This floor joins the cabinet of a 150 kg indoor crane machine to four castors; 200 are needed a year. From the middle of the 980 x 830 mm cabinet, castors centre on (±372, ±335) with M8 bolts on a 50 mm square and swivelling wheels that trail 28 mm; rails fill the outer 28 mm, their 2 mm flanges reach 45 mm in and end flush with the floor's top, and posts fill each corner to a diagonal meeting both edges at 73 mm. M5 foot bolts pass at (±428, ±375) and (±450, ±353); 4.2 mm tapping screws hold the flanges at (0 and ±255, ±375) and (±450, 0 and ±180), a chute at (−133, −155), (−133, 85), (−230, 200) and (−400, 200), a vault at (−137 and 147, −345 and −230) and a tray at (−130 and 320, 170 and 340), while a loose 160 x 150 mm cash box keeps its place at (0, −288).

The board must spread castor loads and take many screws, so I choose 18 mm birch plywood, routed and painted. One router program makes outline, recesses and holes.

The outline is 923 x 773 mm, 0.5 mm clear of the rails, with 17 mm corner chamfers that clear the posts. A rebate 2 mm deep takes the rail flanges flush and leaves 16 mm of wood under them.

If two diagonal castors carry everything, each sees 736 N. Its centre is about 69 mm from the nearest foot bolt, and a wheel swivelled inward stands 28 mm further off, at 97 mm. Over a 100 mm strip that is 736 x 97 / (100 x 16² / 6) = 17 MPa, which birch plywood, good for over 30 MPa, carries.

The cash box stands in a recess 164 x 154 mm and 2 mm deep, so it cannot slide but lifts out freely. Its corners have the cutter's 5 mm radius. Castor holes are 9 mm and foot holes 5.5 mm. The 24 tapping screws get 2.6 mm pilots, drilled through.

CAD program (CadQuery, mm):

```python
"""Base deck."""

import cadquery as cq

WIDTH = 980
DEPTH = 830
POST_FACE = 45
FRAME_DEPTH, FRAME_WALL = 28, 2  # sections of posts and rails
RAIL_FLANGE = 45
FLANGE_SCREW_Y = 40
FLANGE_SCREW_END = 190
FRONT_SPAN, SIDE_SPAN = WIDTH - 2 * POST_FACE, DEPTH - 2 * POST_FACE
FOOT_BOLT = 62
PILOT = {3.5: 2.6, 4.2: 3.3}  # pilot holes of tapping screws in sheet metal; in this plywood the 4.2 mm screws take the 2.6 mm one
CLEAR = {3: 3.4, 3.5: 4, 4: 4.5, 4.2: 4.5, 5: 5.5, 6: 6.6, 8: 9}  # clearance holes, ISO 273
DECK_T = 18
BOARD_PLAY = 0.5
CUTTER_R = 5
LINER_X = -148
LINER_Y = 600
LINER_SCREW = 15
LINER_REAR_SCREWS = [(x, LINER_Y + LINER_SCREW) for x in (-230, -400)]
LINER_SCREWS = [(LINER_X + LINER_SCREW, y) for y in (260, 500)] + LINER_REAR_SCREWS
CASH_BOX = (160, 150, 110)
CASH_BOX_Y = 127
VAULT_LEFT = -122
VAULT_RIGHT = 132
VAULT_SCREWS = [(x, y) for x in (VAULT_LEFT - LINER_SCREW, VAULT_RIGHT + LINER_SCREW) for y in (70, 185)]
CASTER_X = 372
CASTER_Y = 80
CASTER_BOLTS = 50
TRAY_AT = (95, 670)
TRAY_SCREWS = (450, 170)


def grid(pitch, at=(0, 0)):
    return [(at[0] + i * pitch[0] / 2, at[1] + j * pitch[1] / 2) for i in (-1, 1) for j in (-1, 1)]


def rail_spots(front, side):
    """Places on the four rails' flanges, from their distances to the middle of the front and side rails."""
    return [(x, y) for y in (FLANGE_SCREW_Y, DEPTH - FLANGE_SCREW_Y) for x in front] + [
        (x, DEPTH / 2 + y) for x in (FLANGE_SCREW_Y - WIDTH / 2, WIDTH / 2 - FLANGE_SCREW_Y) for y in side
    ]


def flange_screws(span):
    return [k * (span / 2 - FLANGE_SCREW_END) for k in (-1, 0, 1)]


def foot_bolts(span):
    return [k * (span / 2 + POST_FACE - FOOT_BOLT) for k in (-1, 1)]


CASTERS = [(x, y) for y in (CASTER_Y, DEPTH - CASTER_Y) for x in (-CASTER_X, CASTER_X)]
FLANGE_SPOTS = rail_spots(flange_screws(FRONT_SPAN), flange_screws(SIDE_SPAN))
FOOT_SPOTS = rail_spots(foot_bolts(FRONT_SPAN), foot_bolts(SIDE_SPAN))


def drills(spots, d):
    """Holes through the deck at places in the cabinet's frame."""
    return cq.Workplane("XY", origin=(0, -DEPTH / 2, 0)).pushPoints(spots).circle(d / 2).extrude(DECK_T)


def level_board(inset, thickness):
    """A level board that keeps that far from the cabinet's faces and clears the posts."""
    return (
        cq.Workplane("XY")
        .box(WIDTH - 2 * inset, DEPTH - 2 * inset, thickness, centered=(True, True, False))
        .edges("|Z")
        .chamfer(POST_FACE + FRAME_DEPTH + 1 - 2 * inset)
    )


def make_base_deck():
    land = RAIL_FLANGE + BOARD_PLAY

    # rebate for the rails' flanges, and the cash box's seat
    rebate = (
        cq.Workplane("XY", origin=(0, 0, DECK_T))
        .rect(WIDTH, DEPTH)
        .rect(WIDTH - 2 * land, DEPTH - 2 * land)
        .extrude(-FRAME_WALL)
    )
    seat = (
        cq.Workplane("XY", origin=(0, CASH_BOX_Y - DEPTH / 2, DECK_T))
        .rect(CASH_BOX[0] + 2 * 2, CASH_BOX[1] + 2 * 2)
        .extrude(-FRAME_WALL)
        .edges("|Z")
        .fillet(CUTTER_R)
    )

    caster_bolts = [p for caster in CASTERS for p in grid((CASTER_BOLTS, CASTER_BOLTS), caster)]
    screws = FLANGE_SPOTS + LINER_SCREWS + VAULT_SCREWS + grid(TRAY_SCREWS, TRAY_AT)
    return (
        level_board(FRAME_DEPTH + BOARD_PLAY, DECK_T)
        .cut(rebate)
        .cut(seat)
        .cut(drills(caster_bolts, CLEAR[8]))
        .cut(drills(FOOT_SPOTS, CLEAR[5]))
        .cut(drills(screws, PILOT[3.5]))
    )


result = make_base_deck()
```
